This lid closes a plug-in optical module on its label side, holds the circuit board down and cools the optics. Zero is the nose face (x), the centre (y) and the opposite, heat-sink face (z), in mm.

The main shell meets it at z 6.6. Countersunk M1.4 screws, heads 2.3, sit at (15.4, ±7.1), (46.9, ±7.3) and (79.2, ±7.3). From x 35 back, nothing may pass z 8.5; ahead of that, up to z 11.5, there is moving air.

The board's face lies at z 6.25. Heat arrives through 0.25 sheets: 1.7 W at x 57.5 (7.6x11.4) and 1 W at x 27.8 (5x5). The port, axis z 3.35, takes a sleeve 12.4x7.7 and a flange 12.7x9.1 at x 11 to 12.5. Behind the flange a conductive gasket, 1.5 thick round a tube 8.4x4.6, must be squeezed to 1.2.

Release arms, 0.3 thick, reach z 7.25 along both sides, at y ±8.95; they lie in at ±8.25 up to x 8.6, and at ±8.2 at x 53 to 54.1 and 61.4 to 63.9, and slide 2 toward the nose. At x 54.1 to 57.6 and behind x 63.9 they are narrower and stay below z 6. Up to x 7.3 a pull tab fills the sides from y ±7.35 out. The cage's spring tongues end at x 54.2 and need a catch there. A label 27.2x15.8x0.1 sits at x 63.8. Yearly need: 100,000.

I cast the lid in zinc and plate it with nickel: it needs fins, rails and deep port walls in one piece, and it must conduct heat and close the shield.

Rails and lands reach down to the board at z 6.25, past the joint, so the seam is lapped as well as clamped. At the two hot spots the lands stand 0.2 off the board, which squeezes the 0.25 sheets. Through the larger one, 1.7 W costs 1.7·0.0002/(7·87e-6) = 0.6 K.

The nose rises to z 10, which leaves 1.25 of metal between the fins' grooves and the slot for the port's flange. Eleven grooves, 1.0 wide and 0.8 deep at 1.6 pitch, leave fins of 0.6 in the air stream.

Everything in the cage stays below z 8.5: screw seats sink the heads by 0.05, and the label's recess is 0.15 deep. A lip 0.65 thick runs on over the card, bevelled to find the cage's mouth.

The part in CadQuery (millimetres):

```python
"""Cover."""

import math
import cadquery as cq

WIDTH, HEIGHT, LENGTH, NOSE = 18.35, 8.5, 93.9, 35
SIDE = WIDTH / 2
STOP_X = LENGTH - 10.1  # QSFP-DD stop face; the connector's mouth stands 2.9 before it, clear of the shells' rear wall
SHOULDER_X = 64  # the shoulders behind the slider's scoops
TOOTH_X, TOOTH_L = STOP_X - 29.6, 1.2
TOOTH_RUN_OFF, RUN_OFF = (0.7, 0.4), (0.35, 0.2)  # the broken edges of teeth and shoulders, over which the lifted tongues ride off
LEAD_IN = (0.6, 0.35)  # the lip finds the cage's mouth
BOARD_SEAT = HEIGHT - 2.25  # QSFP-DD card height; this face lies on the cover
SEAM, REAR, CORNER = 6.6, 80.7, (1.2, 1.0)
NOSE_TOP, RAMP_X = 10, 28.7
NOSE_BOTTOM = -3.3
LIP_END, LIP_W = 86.4, 14.8
LIP_T = 0.65  # thick enough for zinc to fill
GROOVES, FIN_PITCH, FIN_H = 11, 1.6, 0.8
GROOVE_W = 1.0  # leaves fins of 0.6, the least that zinc fills
LAND = (4.2, 5.2)  # round each nose screw
LABEL = (27.2, 15.8)
LABEL_X = 63.8
LABEL_SINK = 0.15
ROOF = 7.6
ROOM_X = (22, 79.8)
FRONT_HALF = 6.7
REAR_HALF = 7.2
WIDER_X = (57.5, 59.5)
DRAFT = 1
CORE_DRAFT = 2
PLAY = 0.1
HEAD_D = 2.3
HEAD_Z = HEIGHT - 0.05
BOSS_R = 1.4
SCREW_Y = 7.3
SCREW_PAIRS = [(15.4, 7.1), (46.9, SCREW_Y), (79.2, SCREW_Y)]
SCREWS = [(x, s * y) for x, y in SCREW_PAIRS for s in (1, -1)]
CLEAR_D = 1.5
STRIP, STROKE, MID = 0.3, 2, HEIGHT / 2
ARM_H, ARM_Y, SCOOP_Y, ROOT_Y = 6, 8.95, 8.2, 8.25
ARM_PATH = [(0.8, ROOT_Y), (8.6, ROOT_Y), (10.2, ARM_Y), (TOOTH_X - 5.6, ARM_Y), (TOOTH_X - 1.2, SCOOP_Y)]
ROOT_X = (-0.1, 7.3)
TAB_INNER = 7.35
NOTCH_X = ROOT_X[1] + 2 * PLAY
AXIS = (NOSE_TOP + NOSE_BOTTOM) / 2
PORT = (12.8, 7.9)
FUNNEL = (1.3, 0.75)
FACE_X = 10.5
ARM_GAP = 9.7
HOOK_H = 2.9
FLANGE_X = (FACE_X + 0.5, FACE_X + 2)
FLANGE_H = 9.1
GUIDE_X = FACE_X - 6.3
SLEEVE = (8.4, 4.6)
GASKET_L = 1.5
GASKET_GAP = 1.2
BOARD_X = ROOM_X[0] + 0.5
RAIL = 0.8
DSP, DSP_X, DSP_WINDOW, CONVERTER_PAD, CONVERTER_X = (12, 13, 2), 68.8, (7, 10.2), (5, 5), 27.8
LENS_X = 54.2
OPTICS_PAD = (7.6, 11.4)
OPTICS_PAD_X = LENS_X + 3.3
SHEET_GAP = 0.2


def oblong(x0, x1, width, z0, z1, taper=0, r=0.4):
    """A rounded rectangle from x0 to x1, extruded from z0 to z1; a positive taper narrows it on the way."""
    plan = cq.Sketch().rect(x1 - x0, width).vertices().fillet(r)
    return (
        cq.Workplane()
        .placeSketch(plan)
        .extrude(z1 - z0, taper=taper)
        .translate(((x0 + x1) / 2, 0, z0))
    )


def groove(x0, x1, y, width=GROOVE_W):
    """A drafted groove between the fins."""
    return (
        cq.Workplane()
        .rect(x1 - x0, width)
        .extrude(-FIN_H, taper=5)
        .translate(((x0 + x1) / 2, y, NOSE_TOP))
    )


def shell_plan(clear, boss, x0, x1, r=0.5):
    """The room inside the shells, less a clearance, round the screw bosses."""
    front, rear = FRONT_HALF - clear, REAR_HALF - clear
    half = [(x0, front), (WIDER_X[0], front), (WIDER_X[1], rear), (x1, rear)]
    outline = half + [(x, -y) for x, y in reversed(half)]
    return (
        cq.Sketch()
        .polygon([*outline, outline[0]])
        .push(SCREWS[2:])
        .circle(boss, mode="s")
        .reset()
        .vertices()
        .fillet(r)
        .reset()
    )


def plug_walls(outer, z0, z1, draft=0):
    """Walls above the port's hooks, which funnel the MPO plug's nose in and guide it sideways."""
    inner, end = ARM_GAP / 2 + 0.05, FLANGE_X[0] + 0.2
    wall = (
        cq.Workplane()
        .polyline([(GUIDE_X, inner + FUNNEL[1]), (GUIDE_X + FUNNEL[0], inner), (end, inner), (end, outer), (GUIDE_X, outer)])
        .close()
    )
    if draft:
        # the plan holds at z0, the wall is wider at z1
        wall = wall.offset2D((z1 - z0) * math.tan(math.radians(draft)), "intersection")
    wall = wall.extrude(z0 - z1, taper=draft).translate((0, 0, z1))
    return wall.union(wall.mirror("XZ"))


def side_cuts():
    """What the cover gives up on the +y side: the notch for the tab and the track for the slider's arm."""
    floor, deep, out = ARM_Y - STRIP / 2 - PLAY, SCOOP_Y - STRIP / 2 - PLAY, SIDE + 1
    front, jog, scoop = NOTCH_X, ROOT_Y - STRIP / 2 - PLAY, PLAY - STROKE
    track = (
        cq.Workplane(origin=(0, 0, MID))
        .polyline([
            (front, jog), (ARM_PATH[1][0] + 0.3, jog), (ARM_PATH[2][0] + 0.3, floor), (ARM_PATH[3][0] + scoop, floor),
            (ARM_PATH[4][0] + scoop, deep), (SHOULDER_X, deep), (SHOULDER_X, SIDE - RUN_OFF[1]),
            (SHOULDER_X + RUN_OFF[0], SIDE), (SHOULDER_X + RUN_OFF[0], out), (front, out),
        ])
        .close()
        .extrude(ARM_H / 2 + PLAY)
    )
    # the teeth stay standing at the track's edges
    tooth = (
        cq.Workplane(origin=(TOOTH_X, 0, MID))
        .polyline([(0, deep), (TOOTH_L, deep), (TOOTH_L, SIDE), (TOOTH_RUN_OFF[0], SIDE), (0, SIDE - TOOTH_RUN_OFF[1])])
        .close()
        .extrude(ARM_H)
    )
    notch = cq.Workplane(origin=(front - 10, TAB_INNER - 1.5 * PLAY, AXIS)).box(10, 3, 16, centered=(False, False, True))
    return track.cut(tooth).union(notch)


def rear_corner():
    (dx, dy), y = CORNER, SIDE
    return (
        cq.Workplane(origin=(0, 0, SEAM))
        .polyline([(REAR - 2 * dx, y + dy), (REAR + dx, y - 2 * dy), (REAR + dx, y + dy)])
        .close()
        .extrude(HEIGHT - SEAM)
    )


def board_room(x0, x1):
    """Where the cover stands clear of the board's parts between x0 and x1, inside its rails."""
    inset = (ROOF - BOARD_SEAT) * math.tan(math.radians(CORE_DRAFT))
    plans = [
        shell_plan(RAIL + d, BOSS_R + RAIL + d, BOARD_X + RAIL + d, ROOM_X[1] - d, 0.5 - d)
        .push([((x0 + x1) / 2, 0)])
        .rect(x1 - x0 - 2 * d, WIDTH, mode="i")
        .reset()
        .moved(cq.Location((0, 0, z)))
        for z, d in ((BOARD_SEAT, 0), (ROOF, inset))
    ]
    return cq.Workplane().placeSketch(*plans).loft(ruled=True)


def make_cover():
    port_roof = AXIS + PORT[1] / 2

    # a side profile over the full width, less the slider's tracks
    cover = (
        cq.Workplane("XZ")
        .polyline([(PLAY / 2, SEAM), (REAR, SEAM), (REAR, HEIGHT), (NOSE, HEIGHT), (RAMP_X, NOSE_TOP), (PLAY / 2, NOSE_TOP), (0, HEIGHT)])
        .close()
        .extrude(SIDE, both=True)
    )
    for cuts in (side_cuts(), rear_corner()):
        cover = cover.cut(cuts).cut(cuts.mirror("XZ"))
    cover = cover.union(oblong(REAR - 1, LIP_END, LIP_W, HEIGHT - LIP_T, HEIGHT, r=0.1))

    # fins
    land_x = SCREW_PAIRS[0][0]
    for i in range(GROOVES):
        y = (i - GROOVES // 2) * FIN_PITCH
        if abs(y) < SIDE - LAND[1]:
            cover = cover.cut(groove(-1, NOSE - 1, y))
        else:
            cover = cover.cut(groove(-1, land_x - LAND[0] / 2, y))
            cover = cover.cut(groove(land_x + LAND[0] / 2, NOSE - 1, y))
    # beside the tab the two outer grooves are one
    for s in (1, -1):
        cover = cover.cut(groove(-NOTCH_X, NOTCH_X, s * (GROOVES // 2 - 0.5) * FIN_PITCH, FIN_PITCH + GROOVE_W))

    # roof and walls of the port, slot for the flange
    cover = (
        cover
        .cut(oblong(-1, FLANGE_X[1], PORT[0] + 0.25, port_roof, SEAM - 0.5, -DRAFT))
        .union(plug_walls(PORT[0] / 2 + 0.3, SEAM, port_roof, DRAFT))
        .union(plug_walls(PORT[0] / 2 - PLAY, AXIS + HOOK_H / 2 + 2 * PLAY, SEAM))
        .cut(oblong(FLANGE_X[0], FLANGE_X[1] + PLAY, PORT[0] + 0.2, AXIS + FLANGE_H / 2 + PLAY / 2, AXIS, -DRAFT / 2, r=0.2))
        .cut(oblong(FLANGE_X[0] + 0.5, FLANGE_X[1] + GASKET_L + 0.6, SLEEVE[0] + 2 * GASKET_GAP - 0.1,
                    AXIS + SLEEVE[1] / 2 + GASKET_GAP, SEAM - 0.5, -DRAFT))
    )

    # the board's seat laps the seam and backs the DSP; a tongue closes the card's slot
    seat = (
        cq.Workplane()
        .placeSketch(shell_plan(PLAY, BOSS_R + PLAY, ROOM_X[0] + PLAY, ROOM_X[1]))
        .extrude(SEAM - BOARD_SEAT)
        .translate((0, 0, BOARD_SEAT))
    )
    cover = cover.union(seat)
    cover = cover.union(oblong(ROOM_X[1] - 0.5, REAR, 2 * (SCREW_Y - BOSS_R - PLAY), BOARD_SEAT, SEAM, r=0.2))

    # rooms for the board's parts, but for the thin pads' lands and a frame behind the DSP
    converter_land = oblong(CONVERTER_X - CONVERTER_PAD[0] / 2, CONVERTER_X + CONVERTER_PAD[0] / 2, CONVERTER_PAD[1],
                            BOARD_SEAT, ROOF, -CORE_DRAFT)
    frame_x, frame_l = DSP_X - 1.5, DSP[0] - 4
    cover = (
        cover
        .cut(board_room(ROOM_X[0], OPTICS_PAD_X - OPTICS_PAD[0] / 2).cut(converter_land))
        .cut(board_room(OPTICS_PAD_X + OPTICS_PAD[0] / 2, frame_x - frame_l / 2))
        # the frame is open to the rear, where the lanes run on this face
        .cut(board_room(frame_x + frame_l / 2, REAR))
        .cut(oblong(DSP_X + 0.3 - DSP_WINDOW[0] / 2, DSP_X + 0.3 + DSP_WINDOW[0] / 2, DSP_WINDOW[1], BOARD_SEAT, ROOF, CORE_DRAFT))
    )
    for x, (length, width) in ((OPTICS_PAD_X, OPTICS_PAD), (CONVERTER_X, CONVERTER_PAD)):
        cover = cover.cut(oblong(x - length / 2 - 1, x + length / 2 + 1, width + 2 * PLAY, BOARD_SEAT, BOARD_SEAT + SHEET_GAP))

    # the label's recess, the lip's lead-in and the sunk screw holes
    cover = cover.cut(oblong(LABEL_X - LABEL[0] / 2 - 0.2, LABEL_X + LABEL[0] / 2 + 0.2, LABEL[1] + 0.4,
                             HEIGHT - LABEL_SINK, HEIGHT + 1, r=0.8))
    lead_in = (
        cq.Workplane("XZ", origin=(LIP_END, 0, HEIGHT))
        .polyline([(-LEAD_IN[0], 0), (0, -LEAD_IN[1]), (0, 0)])
        .close()
        .extrude(LIP_W / 2, both=True)
    )
    cover = cover.cut(lead_in)
    bore, rim = CLEAR_D / 2, HEAD_D / 2 + 0.05
    hole = (
        cq.Workplane("XZ")
        .polyline([(0, SEAM), (bore, SEAM), (bore, HEAD_Z - 0.5), (rim, HEAD_Z - 0.05), (rim + 0.05, NOSE_TOP), (0, NOSE_TOP)])
        .close()
        .revolve(360, (0, 0, 0), (0, 1, 0))
    )
    for x, y in SCREWS:
        cover = cover.cut(hole.translate((x, y, 0)))
    return cover


result = make_cover()
```
